400 a year: the upper cover at each end of a driverless carrier. It carries two distance sensors and a reset button, and bears the end of the lid. Datum: the vehicle's centre on the floor, x forward.

- Outer face at x 745. Corner covers begin at y ±206; leave a 2 mm seam.
- Below: a flat steel plate with its top at z 218 and M4 threads at x 716, y ±110.
- Above: a lid with its underside at z 303, reaching to x 745. It goes on last, so screws are driven from above before that.
- Fittings: three M22 barrels, 30 mm long, at z 259 and y -145, 0, 145; nuts 27 mm across flats behind them.
- People lean on the lid's end and push the button hard.
- Fitters swap it on site, so it should come off without disturbing the corners.

The cover has to stand on a plate, face outward and support a lid, which is a C-section: one sheet with two bends. It is 2 mm DC01, laser-cut, bent and powder-coated, and 408 mm long for a 2 mm seam at each end.

The foot is 40 mm deep and has two 4.5 mm holes for M4 screws. The upper lip is 16 mm deep and lies under the lid, so a hand on the lid's end presses on the upright face and not on a free edge. The lip also stiffens the face against a push on the button.

The screws stand 29 mm behind the face, 13 mm beyond the lip's edge, so a driver reaches them straight from above. At y ±110 they are also 35 mm from the nearest sensor's axis, so its barrel is not in the driver's way. Three 22.3 mm holes take the M22 fittings. With lid and two screws off, the panel lifts out between the corners.

The part in FreeCAD (millimetres):

```python
"""End fascia."""

import math

import FreeCAD as App
import Part
from FreeCAD import Vector

HALF_L = 745
SEAM_Y = 205
SEAM = 2
UPPER_Z = 218
RIM_Z = 303
SKIN, SKIN_R = 2, 2
FITTING_Z = 259
END_FUNNEL_Y = 145
PANEL_HOLE = 22.3
END_SCREW_YS = (-110, 110)
FASCIA_FOOT, FASCIA_LIP, FASCIA_SCREW = 40, 16, 29
CLEAR = {3: 3.4, 4: 4.5, 5: 5.5, 6: 6.6, 8: 9, 10: 11}

END_FEET = [(HALF_L - FASCIA_SCREW, y) for y in END_SCREW_YS]

HALF_W = SEAM_Y - SEAM / 2
BEND = SKIN + SKIN_R  # outside radius
BEND_X = HALF_L - BEND


def point(x, z):
    return Vector(x, -HALF_W, z)


def line(a, b):
    return Part.LineSegment(point(*a), point(*b)).toShape()


def bend(z, r, side):
    """Quarter circle about (BEND_X, z), below it for side -1 and above it for side 1."""
    k = r * math.sqrt(0.5)
    return Part.Arc(
        point(BEND_X, z + side * r),
        point(BEND_X + k, z + side * k),
        point(BEND_X + r, z),
    ).toShape()


low, high = UPPER_Z + BEND, RIM_Z - BEND
foot_x, lip_x = HALF_L - FASCIA_FOOT, HALF_L - FASCIA_LIP
inner_x = HALF_L - SKIN

section = Part.Wire([
    line((foot_x, UPPER_Z), (BEND_X, UPPER_Z)),
    bend(low, BEND, -1),
    line((HALF_L, low), (HALF_L, high)),
    bend(high, BEND, 1),
    line((BEND_X, RIM_Z), (lip_x, RIM_Z)),
    line((lip_x, RIM_Z), (lip_x, RIM_Z - SKIN)),
    line((lip_x, RIM_Z - SKIN), (BEND_X, RIM_Z - SKIN)),
    bend(high, SKIN_R, 1),
    line((inner_x, high), (inner_x, low)),
    bend(low, SKIN_R, -1),
    line((BEND_X, UPPER_Z + SKIN), (foot_x, UPPER_Z + SKIN)),
    line((foot_x, UPPER_Z + SKIN), (foot_x, UPPER_Z)),
])
part = Part.Face(section).extrude(Vector(0, 2 * HALF_W, 0))

holes = [
    Part.makeCylinder(PANEL_HOLE / 2, SKIN, Vector(inner_x, y, FITTING_Z), Vector(1, 0, 0))
    for y in (-END_FUNNEL_Y, 0, END_FUNNEL_Y)
]
holes += [Part.makeCylinder(CLEAR[4] / 2, SKIN, Vector(x, y, UPPER_Z)) for x, y in END_FEET]

result = part.cut(holes)
Part.show(result)
```
